Each end of a rotor core needs a piece that keeps the coils off the iron and fixes the angle of what follows. One design must serve both ends: 200,000 a year.

Datum: the core's end face and the shaft's axis. The core has a 7 mm hub, three teeth 5 mm wide, and shoes from 20 to 23 mm across. Pegs of 1.52 mm stand 0.25 mm out of one end, 6.2 mm from the axis. The shaft's knurl is 2.06 mm. Enamelled coils lie 2 mm thick over each tooth, from 3.9 to 8.3 mm from the axis.

At one end a thrust washer lies 4.1 mm from the core. At the other the commutator begins at 4.4 mm. Its socket reaches 1.6 mm back and fits a 5 mm round with three flats, 1.9 mm from the axis, facing the teeth.

One moulding in PA6 does all of this; it insulates and is tough enough to press on the shaft.

A 0.8 mm plate follows the core's outline and laps 0.3 mm over the edges of the teeth and 1.1 mm over the hub's, so that the wire never bends over bare steel. Three 1.7 mm holes clear the pegs. Walls 2 mm high begin 8.4 mm from the axis and keep the coils from sliding outward.

The angle passes through in two steps. Three lugs, 1.5 mm long, sit in the core's slots. On the other side a sleeve with the three flats enters the commutator's socket by 1.2 mm. The sleeve is 3.2 mm long, so at the washer end it stops 0.1 mm short and serves as the spacer.

The 2.00 mm bore is a press fit on the knurl, with a lead-in at the core's side. Lugs, walls and sleeve have draft.

The part in FreeCAD (millimetres):

```python
"""Core insulator. z = 0 lies on the core; three holes clear the top sheet's pegs."""

import math

import FreeCAD as App
import Part
from FreeCAD import Vector

TIGHT = 0.03
END_PLAY = 0.1
LEAD_IN = 0.3
DRAFT_OUT = 1
CORE_BORE = 2
POLES = 3
CORE_D, CORE_HUB_D, TOOTH_W, SHOE_R, SLOT_GAP = 23, 7, 5, 10, 2.2
INTERLOCK_R = 6.2
INTERLOCK_D = 1.5
INSULATOR_T, INSULATOR_LAP = 0.8, 0.3
LUG_R, LUG_L, LUG_DRAFT = 4.6, 1.5, 4  # three lugs in the core's slots clock each insulator
SLEEVE_D, SLEEVE_FLAT, SLEEVE_L = 5, 1.9, 3.2  # its three flats clock the commutator
COIL_TO = 8.3
COIL_T = 2


def polar(shape):
    return [shape.rotated(Vector(0, 0, 0), Vector(0, 0, 1), i * 360 / POLES) for i in range(POLES)]


def core_plate(lap=0):
    """Three teeth with their pole shoes; the insulator laps over the teeth and the hub."""
    shoes = Part.makeCylinder(CORE_D / 2 - lap, INSULATOR_T)
    shoes = shoes.cut(Part.makeCylinder(SHOE_R - lap, INSULATOR_T))
    slot = Part.makeBox(CORE_D / 2, SLOT_GAP, INSULATOR_T, Vector(SHOE_R - CORE_D / 4, -SLOT_GAP / 2, 0))
    shoes = shoes.cut(polar(slot))
    shoes.rotate(Vector(0, 0, 0), Vector(0, 0, 1), 180 / POLES)
    hub = Part.makeCylinder(CORE_HUB_D / 2 + lap, INSULATOR_T)
    width = TOOTH_W + 2 * lap
    tooth = Part.makeBox(SHOE_R, width, INSULATOR_T, Vector(0, -width / 2, 0))
    return hub.multiFuse([shoes] + polar(tooth))


def lug_outline(z, inset=0):
    """The room between two teeth, from the hub out to LUG_R."""
    middle = math.pi / POLES
    side = TOOTH_W / 2 + TIGHT + inset

    def arc_points(radius):
        start = math.asin(side / radius)
        angles = (start, middle, 2 * middle - start)
        return [Vector(radius * math.cos(a), radius * math.sin(a), z) for a in angles]

    outer = arc_points(LUG_R - inset)
    inner = arc_points(CORE_HUB_D / 2 + TIGHT + inset)
    return Part.Wire([
        Part.Arc(*outer).toShape(),
        Part.LineSegment(outer[2], inner[2]).toShape(),
        Part.Arc(inner[2], inner[1], inner[0]).toShape(),
        Part.LineSegment(inner[0], outer[0]).toShape(),
    ])


def make_sleeve():
    """Round, with a flat toward each tooth."""
    top_r = SLEEVE_D / 2 - SLEEVE_L * math.tan(math.radians(DRAFT_OUT))
    body = Part.makeCone(SLEEVE_D / 2, top_r, SLEEVE_L, Vector(0, 0, INSULATOR_T))
    flat = Part.makeBox(SLEEVE_D, 2 * SLEEVE_D, 2 * SLEEVE_L,
                        Vector(SLEEVE_FLAT, -SLEEVE_D, INSULATOR_T - SLEEVE_L / 2))
    flat.rotate(Vector(SLEEVE_FLAT, 0, INSULATOR_T), Vector(0, 1, 0), -DRAFT_OUT)
    return body.cut(polar(flat))


plate = core_plate(INSULATOR_LAP).fuse(Part.makeCylinder(LUG_R, INSULATOR_T))
peg_hole = Part.makeCylinder(INTERLOCK_D / 2 + END_PLAY, INSULATOR_T, Vector(INTERLOCK_R, 0, 0))
plate = plate.cut(polar(peg_hole)).removeSplitter()

lug_inset = LUG_L * math.tan(math.radians(LUG_DRAFT))
lug = Part.makeLoft([lug_outline(0), lug_outline(-LUG_L, lug_inset)], True, True)

# The wedge narrows along y, then is stood up along z
coil_inset = COIL_T * math.tan(math.radians(DRAFT_OUT))
coil_x = COIL_TO + END_PLAY
coil_stop = Part.makeWedge(
    coil_x, INSULATOR_T, -TOOTH_W / 2,
    -TOOTH_W / 2 + coil_inset, coil_x + coil_inset,
    coil_x + INSULATOR_T, INSULATOR_T + COIL_T, TOOTH_W / 2,
    TOOTH_W / 2 - coil_inset, coil_x + INSULATOR_T - coil_inset,
)
coil_stop.rotate(Vector(0, 0, 0), Vector(1, 0, 0), 90)

insulator = plate.multiFuse(polar(lug) + [make_sleeve()] + polar(coil_stop)).removeSplitter()
bore = Part.makeCylinder(CORE_BORE / 2, LUG_L + INSULATOR_T + SLEEVE_L, Vector(0, 0, -LUG_L))
lead_in = Part.makeCone(CORE_BORE / 2 + LEAD_IN, CORE_BORE / 2, LEAD_IN)
insulator = insulator.cut(bore).cut(lead_in)

result = insulator
Part.show(result)
```
